- Handle of a fingertip marking-out tool. The user twirls it between thumb and forefinger and presses down with up to 20 N.
- Datum: top face of a 1.2 mm spring strip, which has a 3.2 mm hole and a flat 4.5 mm wide around it.
- Below the strip it is held by an M3 hexagon nut, 2.4 mm high. About 15 mm is free under the strip.
- Above the strip, up to 21.5 mm is available.
- Oily fingers, some damp.
- 20,000 a year.

Oily fingers need a rough grip, and a slim one spins far for a small finger movement. The grip is 5 mm in diameter and 17 mm long, with a diamond knurl. A plain neck, 4.2 mm in diameter and 3 mm long, lifts it off the strip and makes the shoulder. At 4.2 mm it stays on the 4.5 mm flat and still covers the rim of the 3.2 mm hole.

The tail is M3 x 0.5 and 8.5 mm long, which passes the strip and the whole nut with room to spare. Its thread runs out over the first 0.75 mm, inside the 1.2 mm strip, so the nut can clamp fully without an undercut at the shoulder.

C10C steel suits cold heading with rolled knurl and thread, a quick route at 20,000 a year. Nickel plating protects it from hands and damp.

The part in FreeCAD (millimetres):

```python
"""Stem. The shoulder lies on z = 0."""

from math import cos, radians, sin
import FreeCAD as App
import Part
from FreeCAD import Vector

EDGE = 0.3  # broken edges
KNURL_DEPTH = 0.25
GRIP_D, GRIP_L = 5, 17
GRIP_TEETH, GRIP_LEAD = 12, 26  # diamond knurl
NECK_D, NECK_L = 4.2, 3
TAIL_D = 3
TAIL_L = 8.5


def polar(start, length, angle):
    return start + Vector(length * cos(radians(angle)), length * sin(radians(angle)), 0)


grip_base = Vector(0, 0, NECK_L)
teeth = [polar(grip_base, GRIP_D / 2 + KNURL_DEPTH * (-1)**i, i * 180 / GRIP_TEETH)
         for i in range(2 * GRIP_TEETH)]
profile = Part.makePolygon(teeth + teeth[:1])
spine = Part.Wire(Part.makeLine(grip_base, grip_base + Vector(0, 0, GRIP_L)))

stem = Part.makeCylinder(GRIP_D / 2, GRIP_L, grip_base)
stem = stem.makeChamfer(EDGE, [e for e in stem.Edges if isinstance(e.Curve, Part.Circle)])
# turn the cylinder's seam into the gap between the diamonds
stem.rotate(Vector(0, 0, 0), Vector(0, 0, 1), 90 / GRIP_TEETH)

for left_handed in (False, True):
    helix = Part.makeHelix(GRIP_LEAD, GRIP_L, 1, 0, left_handed)
    helix.translate(grip_base)
    sweep = Part.BRepOffsetAPI.MakePipeShell(spine)
    sweep.setAuxiliarySpine(helix, True, 0)
    sweep.add(profile)
    sweep.build()
    sweep.makeSolid()
    ridges = sweep.shape()
    stem = stem.common(ridges)

neck = Part.makeCylinder(NECK_D / 2, NECK_L)
tail = Part.makeCylinder(TAIL_D / 2, TAIL_L, Vector(0, 0, -TAIL_L))
tail = tail.makeChamfer(EDGE, [min(tail.Edges, key=lambda e: e.CenterOfMass.z)])
stem = stem.fuse(neck).fuse(tail)

result = stem
Part.show(result)
```
